Design the right-hand support of a hinged cooker arm. Datum: hinge axis; x right from the arm's middle, y rearward, z up.

- Base plate: top at z −101.4. M6 screws from below at x 21, y ±19; 4 mm dowels at x 21, y ±8, whose spacing varies by 0.09 mm.
- Arm: fills x up to 33.
- Bearing housing, from outside: 25 mm spigot, flange face at x 39, three M3 at radius 20.5, at 10°, 170° and 270° (from +y towards +z).
- Stop pin on the arm: 8 mm thick, radius 28, reaches x 52, sweeps 58° to 150°.
- Stop screw: vertical, at x 47, y −26.5, in a welded lug 10 wide and 5 thick, underside at z −25. It carries 153 N.
- Spring post: M4 at y 7.4, z −42.1.
- Cover: M3 at y ±22, z −75; inside it, at the support, y ±33 is free, under a round top of radius 33 about the axis.

Damp air. 3,000 yearly.

An angle of 3 mm S235 does it: an upright at x 36 to 39, 3 mm clear of the arm, and a foot turned inward under the arm, where the screws are. The stop load acts 9.5 mm outside the upright's middle. Across the 50 mm left beside the lug's notch and an M3 hole, 153 × 9.5 / (50 × 3² / 6) = 19 MPa.

The pin crosses the upright, so I cut away a sector outside radius 23.2. Its shoulders stand 2° beyond the pin's travel and catch it if the stop screw is missing.

The front dowel gets a round 4.03 mm hole, which places the bracket. The rear one gets a slot of 4.03 × 5 mm, which only squares it. Two round holes would bind on a spacing error of 0.09 mm.

The blank is laser-cut and bent once. The 25.03 mm bearing hole and the dowel hole are reamed after bending, located from the foot, so the bend's error does not shift the holes. It still tilts the housing, whose flange lies on the upright. A ball bearing bears about 0.15° of tilt, so the upright is set square to the foot within 0.25 mm over 95 mm before reaming. Zinc plating guards it from damp.

The part in CadQuery (millimetres):

```python
"""Right bracket."""

import math
import cadquery as cq

DECK = 170
HINGE_Z = 279
SHUT, OVER_OPEN, STOP_SPARE = 90, 2, 2
COVER_SCREWS = [(-22, -75), (22, -75)]
FRAME_T = 3
FRAME_IN = 36
FRAME_HALF = 31.5
SPACER = (5.3, 9, 1.6)
SOLE_T = 6
FRAME_OUT = FRAME_IN + FRAME_T
SOLE_Z = DECK + SPACER[2] - HINGE_Z
FRAME_Z = SOLE_Z + SOLE_T
BOLT_X, BOLT_Y, DOWEL_Y, DOWEL, FOOT_SPARE = (-21, 21, -80), (-19, 19), (-8, 8), (4, 8), 10  # left, right and motor bracket
DOWEL_SLOT = 5  # a bracket's front dowel places it; the rear one only squares it, in a slot this long
HOUSING_PCD = 41
HOUSING_SPIGOT = 25
HOUSING_TURNS = (10, 170, 270)  # clear of the stop pin's sweep
PIN_R = 28
PIN_TURN = 60
PIN_D = 8
STOP_AT, STOP_LUG_W, STOP_LUG_T, STOP_LUG_Z = (47, -26.5), 10, 5, -25  # the screw that sets the working height
SPRING_R = 20
SPRING_WIRE = 2
SPRING_END = 225
POST_D = 7
POST_OUT = 35
CLINCH = {3: (4.2, 6.3, 1.5), 4: (5.4, 7.9, 2), 5: (6.4, 8.7, 2), 6: (8.7, 11, 4)}  # shank, body, height


def sin(angle):
    return math.sin(math.radians(angle))


def cos(angle):
    return math.cos(math.radians(angle))


def polar(r, angle):
    return r * cos(angle), r * sin(angle)


def turned(u, v, angle):
    return u * cos(angle) - v * sin(angle), u * sin(angle) + v * cos(angle)


HOUSING_SCREWS = [polar(HOUSING_PCD / 2, a) for a in HOUSING_TURNS]
STOP_TURNS = (PIN_TURN - OVER_OPEN - STOP_SPARE, PIN_TURN + SHUT + STOP_SPARE)
REAMED = 0.03  # over the size, which leaves a push fit after plating
DOWEL_FIT = DOWEL[0] + REAMED


def angle_bracket(face, half, bolt_x):
    """An upright whose outer face lies at x = face, with a foot that is dowelled and screwed to the sole plate."""
    foot_end = bolt_x - FOOT_SPARE
    bend = 2 * FRAME_T  # outside radius; the inside one is FRAME_T
    section = (
        cq.Workplane("XZ")
        .moveTo(foot_end, FRAME_Z)
        .lineTo(face - bend, FRAME_Z)
        .tangentArcPoint((face, FRAME_Z + bend), relative=False)
        .lineTo(face, half)
        .lineTo(face - FRAME_T, half)
        .lineTo(face - FRAME_T, FRAME_Z + bend)
        .tangentArcPoint((face - bend, FRAME_Z + FRAME_T), relative=False)
        .lineTo(foot_end, FRAME_Z + FRAME_T)
        .close()
        .extrude(half, both=True)
    )
    side_view = (
        cq.Workplane("YZ")
        .moveTo(-half, FRAME_Z)
        .lineTo(half, FRAME_Z)
        .lineTo(half, 0)
        .threePointArc((0, half), (-half, 0))
        .close()
        .extrude(150, both=True)
    )
    foot = cq.Workplane("XY", origin=(bolt_x, 0, FRAME_Z))
    bolts = foot.pushPoints([(0, y) for y in BOLT_Y]).circle(CLINCH[6][0] / 2).extrude(FRAME_T)
    dowel = foot.center(0, DOWEL_Y[0]).circle(DOWEL_FIT / 2).extrude(FRAME_T)
    slot = (
        cq.Workplane("XY", origin=(bolt_x, DOWEL_Y[1], FRAME_Z))
        .slot2D(DOWEL_SLOT, DOWEL_FIT, 90)
        .extrude(FRAME_T)
    )
    return section.intersect(side_view).cut(bolts).cut(dowel).cut(slot)


SPRING_POST = turned(SPRING_R + (SPRING_WIRE + POST_D) / 2, POST_OUT, SPRING_END)


def upright():
    return cq.Workplane("YZ", origin=(FRAME_IN, 0, 0))


first, last = STOP_TURNS
shoulders = [
    turned(r, off, turn)
    for turn, r, off in (
        (first, 15, -PIN_D / 2),
        (first, 60, -PIN_D / 2),
        ((first + last) / 2, 60, 0),
        (last, 60, PIN_D / 2),
        (last, 15, PIN_D / 2),
    )
]
gap = (
    upright().polyline(shoulders).close().extrude(FRAME_T)
    .cut(cq.Workplane("YZ").circle(PIN_R - PIN_D / 2 - 0.8).extrude(100))
)
stop_slot = (
    cq.Workplane("XY", origin=(FRAME_IN, STOP_AT[1], STOP_LUG_Z))
    .box(FRAME_T, STOP_LUG_W, STOP_LUG_T + 0.2, centered=(False, True, False))
)

result = (
    angle_bracket(FRAME_OUT, FRAME_HALF, BOLT_X[1])
    .cut(gap)
    .cut(stop_slot)
    .cut(upright().circle((HOUSING_SPIGOT + REAMED) / 2).extrude(FRAME_T))
    .cut(upright().pushPoints(HOUSING_SCREWS + COVER_SCREWS).circle(3 / 2).extrude(FRAME_T))
    .cut(upright().pushPoints([SPRING_POST]).circle(4 / 2).extrude(FRAME_T))
)
```
